- The face of a toy figure's head: eyelids round one large fixed eye.
- Datum: the eye's centre; "ahead" is the way it looks.
- Eye: a ball of 22 mm, already fixed in the rear shell. The face must not press on it. Its green lens, 17.4 mm across, must show.
- Rear shell, ABS: meets the face 7.5 mm behind the datum. The outline there is an oval that reaches 13.6 mm to the crown, 14.8 mm to each side and 18.2 mm to the chin. Inside its edge is a recess, set in 1.15 mm, with a ledge 8.9 mm behind the datum.
- Each side of the rear shell has a sprung wall with a window 1.5 mm wide and 3 mm long, centred 10.9 mm behind and 8.7 mm toward the chin. The outer skin there is 13.7 mm from the mid-plane.
- The joint is made once and must never open; something has to hold it while any glue sets.
- 100,000 a year, for indoor play.

The joint is permanent and the other shell is ABS, so this one is ABS and solvent-cemented. A lip about 1 mm thick and 1.4 mm high runs all round, set in 1.25 mm, which leaves 0.1 mm in the recess.

Two tabs reach back behind the rear shell's windows. Each has a lug 0.9 mm high that clicks in and holds the seam shut while the cement sets. The lug's tip stays about 0.5 mm below the outer skin, so nothing stands proud.

Inside, the lids follow a sphere of 11.2 mm radius, 0.2 mm clear of the eye. They reach furthest ahead at brow and chin, nearly 7 and 6 mm, and only about 2 mm at the sides, which gives the eye its lidded look. Each cheek has a shallow scoop.

It is moulded in two plates parted at the seam. The lugs are the only undercuts, and a small slide forms each.

The model, in CadQuery:

```python
"""Front shell. The face, with the lids that keep the eyeball in, the lip that is cemented into the rear shell, and two latches."""

import math
import cadquery as cq

DRAFT = 1
BARB_LAND = 0.3
SEAM = -7.5
SEAM_DRAFT = 6
WAIST = (13.6, SEAM, 14.8, SEAM, 18.2, SEAM, 2.25)
FACE = [
    WAIST,
    (13.1, -2, 14.2, -3.8, 16.3, -3.5, 2.2),
    (12.6, 2.9, 13.1, -0.3, 13.4, 1.5, 2.15),
    (11.6, 5.9, 12.2, 1.4, 11.1, 4.7, 2.05),
    (10.4, 6.7, 11.4, 1.8, 10, 5.6, 2),
    (8.2, 6, 10.2, 1.7, 8.4, 5.6, 2),
    (5, 3, 5, 3, 5, 3, 2),
]
FACE_ROOM = [(-10, 11.5, 12.6, 16, 2.25), (SEAM, 11.45, 12.5, 15.9, 2.25), (-3.5, 11.4, 11.8, 13.6, 2.15), (0, 11.35, 11.35, 11.35, 2)]
LIP_AT = 1.25
LIP_H = 1.4
CHEEK_AZ, CHEEK_Z, CHEEK_AT, CHEEK_SLOPE, CHEEK_R = 68, -2.8, 13.5, 22, 14
VENT_X = 8.7
VENT_Z = -10.9
VENT_L = 3
TAB_TURN, TAB_W, TAB_T, TAB_TOP = 20, 3, 1.1, -6  # a tab of the front shell lies behind each window
LUG_Y, LUG_H, LUG_W, LUG_L, LUG_PLAY = 13.15, 0.9, 1.1, 2.1, 0.1  # its lug catches by 0.3, which tab and wall share as they spring
EYE_D = 22
EYE_GAP = 0.2
LIP_END = SEAM - LIP_H
LUG_TOP = VENT_Z + VENT_L / 2 - LUG_PLAY


def tan(degrees):
    return math.tan(math.radians(degrees))


def ring(crown, crown_z, flank, flank_z, chin, chin_z, n, count=24):
    """A section round the pod through its crown, both flanks and its chin. n: 2 is an ellipse, more is fuller."""
    points = []
    for k in range(count):
        c, s = math.cos(k * math.tau / count), math.sin(k * math.tau / count)
        full = (abs(c) ** n + abs(s) ** n) ** (-1 / n)
        z = flank_z + (chin_z - crown_z) / 2 * c + ((chin_z + crown_z) / 2 - flank_z) * c * c
        points.append(cq.Vector((chin - crown) / 2 + (chin + crown) / 2 * c * full, flank * s * full, z))
    return cq.Wire.assembleEdges([cq.Edge.makeSpline(points, periodic=True, parameters=list(range(count + 1)))])


def eased(rows, between=3):
    """More sections, on curves that pass through the given ones, never overshoot them, and leave the first at the seam's draft."""
    steps = [math.dist(a[:6], b[:6]) for a, b in zip(rows, rows[1:])]
    rates = [[(v - u) / h for u, v in zip(a, b)] for a, b, h in zip(rows, rows[1:], steps)]
    first = [max(rate, -tan(SEAM_DRAFT) * abs(rates[0][1])) if i in (0, 2, 4) else rate for i, rate in enumerate(rates[0])]
    slopes = [first, *([2 * p * q / (p + q) if p * q > 0 else 0 for p, q in zip(a, b)] for a, b in zip(rates, rates[1:])), rates[-1]]
    out = []
    for k, h in enumerate(steps):
        for t in (i / between for i in range(between)):
            weights = ((1 + 2 * t) * (1 - t) ** 2, t * t * (3 - 2 * t), t * (1 - t) ** 2 * h, t * t * (t - 1) * h)
            out.append([sum(w * v for w, v in zip(weights, column)) for column in zip(rows[k], rows[k + 1], slopes[k], slopes[k + 1])])
    return [*out, rows[-1]]


def pod(rows):
    """A smooth solid through the sections."""
    return cq.Workplane(obj=cq.Solid.makeLoft([ring(*row) for row in eased(rows)]))


def level(rows):
    return [(crown, z, flank, z, chin, z, n) for z, crown, flank, chin, n in rows]


def band(inset, low, high):
    """The waist's outline, set in and drawn between two heights; it is widest at the top."""
    crown, _, flank, _, chin, _, n = WAIST
    rows = [(z, crown - d, flank - d, chin - d, n) for z, d in ((low, inset + (high - low) * tan(DRAFT)), (high, inset))]
    return cq.Workplane(obj=cq.Solid.makeLoft([ring(*row) for row in level(rows)]))


def face_skin():
    """The outside of the front shell, with a shallow scoop in each cheek."""
    scoop = (
        cq.Workplane("XZ")
        .circle(CHEEK_R)
        .extrude(EYE_D / 2, both=True)
        .translate((CHEEK_R, 0, 0))
        .rotate((0, 0, 0), (0, 1, 0), -CHEEK_SLOPE)
        .translate((CHEEK_AT, 0, CHEEK_Z))
    )
    skin = pod(FACE)
    for side in (1, -1):
        skin = skin.cut(scoop.rotate((0, 0, 0), (0, 0, 1), side * CHEEK_AZ))
    return skin


def face_room():
    """The inside of the front shell, which closes round the eyeball."""
    return pod(level(FACE_ROOM)).union(cq.Workplane().sphere(EYE_D / 2 + EYE_GAP, angle1=0, angle2=90))


def tabs():
    """The front shell's two tabs, each with a lug that latches in a window of the rear shell."""
    end = LUG_TOP - LUG_L
    tab = (
        cq.Workplane("XZ")
        .polyline([(-TAB_T, TAB_TOP), (-TAB_T, end), (0, end), (0, TAB_TOP)])
        .close()
        .extrude(TAB_W / 2, both=True)
    )
    lug = (
        cq.Workplane("XZ")
        .polyline([(0, end), (LUG_H, LUG_TOP - BARB_LAND), (LUG_H, LUG_TOP), (0, LUG_TOP)])
        .close()
        .extrude(LUG_W / 2, both=True)
    )
    tab = tab.union(lug).translate((-LUG_H, 0, 0))  # x runs outward
    return [
        tab.rotate((0, 0, 0), (0, 0, 1), side * (90 - TAB_TURN)).translate((VENT_X, side * LUG_Y, 0))
        for side in (1, -1)
    ]


shell = face_skin().union(band(LIP_AT, LIP_END, SEAM)).cut(face_room())
for tab in tabs():
    shell = shell.union(tab)

result = shell
```
